A terminal box stands on the flat top of a motor, and hose water must not get in under it. The box's base is 104 mm long (x) and 80 mm wide (y), with each corner hollowed by an 8 mm radius. From its centre, four M4 screws go down at x ±40, y ±25.

Two openings in the box's floor have to stay free: a 16 mm hole for leads at (-32, 0), and a round-ended slot for reaching an earth screw, which covers x -35.4 to 4.4 and y 11.1 to 23.9. The closed joint is 1 mm high. The box is a raw casting and the motor's top is an extruded face. Both run hot to the touch. We need 2,000 a year.

The rubber has to follow a raw casting, so it is soft NBR, 1.2 mm thick as cut and 1 mm when the screws are down. A steel-rule die cuts it in one stroke.

The outline follows the base a quarter of a millimetre inside its edge, hollow corners included. The seal itself is a frame almost 8 mm wide. A full sheet with holes would also seal, but it would spread the four screws' force over far more rubber.

The screws stand inside that frame, so the opening is a cross and not a rectangle: 88 x 42 mm and 72 x 64 mm, laid over each other. The corners that remain are pads with 4.5 mm holes, which put rubber round every screw. The cross also clears both floor openings; the earth slot is closest, with about 1.5 mm to spare at the corner of a pad.

The part in CadQuery (millimetres):

```python
"""Box gasket."""

import cadquery as cq

EDGE = 0.5  # the outline lies half of this inside the base's edge
GASKET_FREE = 1.2
CLEAR = {3: 3.4, 4: 4.5, 5: 5.5, 6: 6.6, 8: 9}  # ISO 273
BOX_BASE = (104, 80)
BOX_WALL = 3
FLUTE_R = 8  # the corners are hollow under the lid's screws
BOX_M = 4
BOX_SCREWS = (80, 50)
GASKET_RIM = 8


def grid(size):
    return [(i * size[0] / 2, j * size[1] / 2) for i, j in ((1, 1), (-1, 1), (-1, -1), (1, -1))]


def box_outline(more, height):
    """The box's plan, so much outside its base, raised to a height."""
    flutes = cq.Workplane("XY").pushPoints(grid(BOX_BASE)).circle(FLUTE_R - more).extrude(height)
    return (
        cq.Workplane("XY")
        .rect(*(v + 2 * more for v in BOX_BASE))
        .extrude(height)
        .cut(flutes)
        .edges("|Z")
        .fillet(BOX_WALL / 2 + more)
    )


def rounded_block(length, width):
    return cq.Workplane("XY").rect(length, width).extrude(GASKET_FREE).edges("|Z").fillet(BOX_WALL)


screw_holes = (
    cq.Workplane("XY").pushPoints(grid(BOX_SCREWS)).circle(CLEAR[BOX_M] / 2).extrude(GASKET_FREE)
)

gasket = (
    box_outline(-EDGE / 2, GASKET_FREE)
    .cut(screw_holes)
    .cut(rounded_block(BOX_BASE[0] - 2 * GASKET_RIM, BOX_SCREWS[1] - GASKET_RIM))
    .cut(rounded_block(BOX_SCREWS[0] - GASKET_RIM, BOX_BASE[1] - 2 * GASKET_RIM))
)

result = gasket
```
